Wanted: the strut between the axle and the folding leg of a luggage trolley. There are two in each, so 200,000 a year.

From the axle's axis: the axle is an 8 mm rod. The other end turns on a 7 mm rod, parallel to it and 244.8 mm away, with its place 9 mm nearer the trolley's middle. Both rods are already fixed at their ends and carry small ears beside your part, so nothing can be slid on from the end. At the 7 mm rod these ears are 8 mm apart between centres, with round tops 1.2 mm proud.

While the platform is being lowered, the part pushes the leg open. The platform then stops when its 10 mm nose tube lands on the outside of your front end, 13.75 mm between the tube's axis and the 7 mm rod's.

When the loaded trolley is tilted, each strut is pressed with 373 N. It must not buckle at 1.5 times that. It is exposed to rain.

Since the rods' ends are closed off, the part has to wrap round them on site. A 5 mm wire with an eye at each end can do that: it is bent and zinc plated with the eyes as open hooks, and these are then closed round the rods. Cold-drawn S355 is ductile enough for it. Chromium plating is not: closing stretches the outside of the eyes by up to 2.5 / 6.25 = 40%, so the chromium and the nickel under it would crack there, and the eyes would rust in the rain. The finish is therefore 8 µm of electroplated zinc, which protects the steel even at a crack.

The eyes are bored 8.5 and 7.5 mm, 0.5 over their rods, and wrap 280°. The gap left is about 4 mm, too small for either rod to escape. The front eye's outside radius is 3.75 + 5 = 8.75 mm; with the nose tube's 5 mm this gives the 13.75 mm stop.

An 8 mm neck bend at each end centres the eye on the shank, so the thrust runs down its axis. With 245 mm between eyes, the wire buckles at π² × 210,000 × 30.7 / 245² = 1,060 N. That is 2.8 times the working load. A hard kerb drop could still exceed it.

CAD program (CadQuery, mm):

```python
"""Link."""

from math import acos, asin, cos, degrees, hypot, radians, sin
import cadquery as cq

TUBE_D = 12
RIVET_Z = 383
PIVOT_Z = 52
ROD_D = 5  # rivets, catch, pivot rod, leg and links
KNEE_Y = TUBE_D  # the open handle lies behind the top bar, parallel to the frame
LEG_Z = 212
CRANK_ANGLE = 40
CROSS_WIRE_D = 7
CROSS_WIRE_AT = 31
LINK_X = (53, 44)  # on the axle, on the cross wire
EYE_PLAY, EYE_WRAP, NECK_R = 0.5, 280, 8
AXLE_D = 8  # plain rod for push-on caps of 8 mm
WHEEL_D = 88
AXLE_Z = WHEEL_D / 2
NEST = 14.95  # between the axes of handle and platform
LEAN = degrees(asin((KNEE_Y + NEST) / (RIVET_Z - PIVOT_Z)))
CROSS_WIRE = cq.Location((0, 0, 0), (1, 0, 0), CRANK_ANGLE) * cq.Location(
    (0, (ROD_D + CROSS_WIRE_D) / 2, -CROSS_WIRE_AT)
)
FRAME = cq.Location((0, 0, AXLE_Z))
PLATFORM = FRAME * cq.Location((0, 0, PIVOT_Z), (1, 0, 0), -LEAN)
LEG = PLATFORM * cq.Location((0, 0, LEG_Z))
KNEE = LEG * CROSS_WIRE
LINK_SPAN = cq.Vector(KNEE.toTuple()[0]) - cq.Vector(FRAME.toTuple()[0])
LINK_L = hypot(LINK_SPAN.Length, LINK_X[0] - LINK_X[1])


def eye_points(pin, z, way):
    """Points along an eye and its neck, from the open end to the shank."""
    r = (pin + EYE_PLAY + ROD_D) / 2
    turn = acos(NECK_R / (NECK_R + r))
    neck_z = (NECK_R + r) * sin(turn)
    wrap = radians(EYE_WRAP)
    points = [(r * cos(a), r * sin(a)) for a in (turn - wrap, turn - wrap / 2, turn)]
    points.append((NECK_R * (1 - cos(turn / 2)), neck_z - NECK_R * sin(turn / 2)))
    points.append((0, neck_z))
    return [(-way * u, z - way * v) for u, v in points]


def link_path():
    """Two eyes centred on the shank: the axle's at the origin, the cross wire's above it."""
    low = eye_points(AXLE_D, 0, -1)
    high = eye_points(CROSS_WIRE_D, LINK_L, 1)
    return (
        cq.Workplane("YZ")
        .moveTo(*low[0])
        .threePointArc(low[1], low[2])
        .threePointArc(low[3], low[4])
        .lineTo(*high[4])
        .threePointArc(high[3], high[2])
        .threePointArc(high[1], high[0])
        .wire()
    )


path = link_path()
d = ROD_D

start = cq.Plane(
    origin=path.val().startPoint(), xDir=(1, 0, 0), normal=path.val().tangentAt(0)
)
# Zinc plated with the eyes still open; chromium would crack as they are closed
result = cq.Workplane(start).circle(d / 2).sweep(path)
```
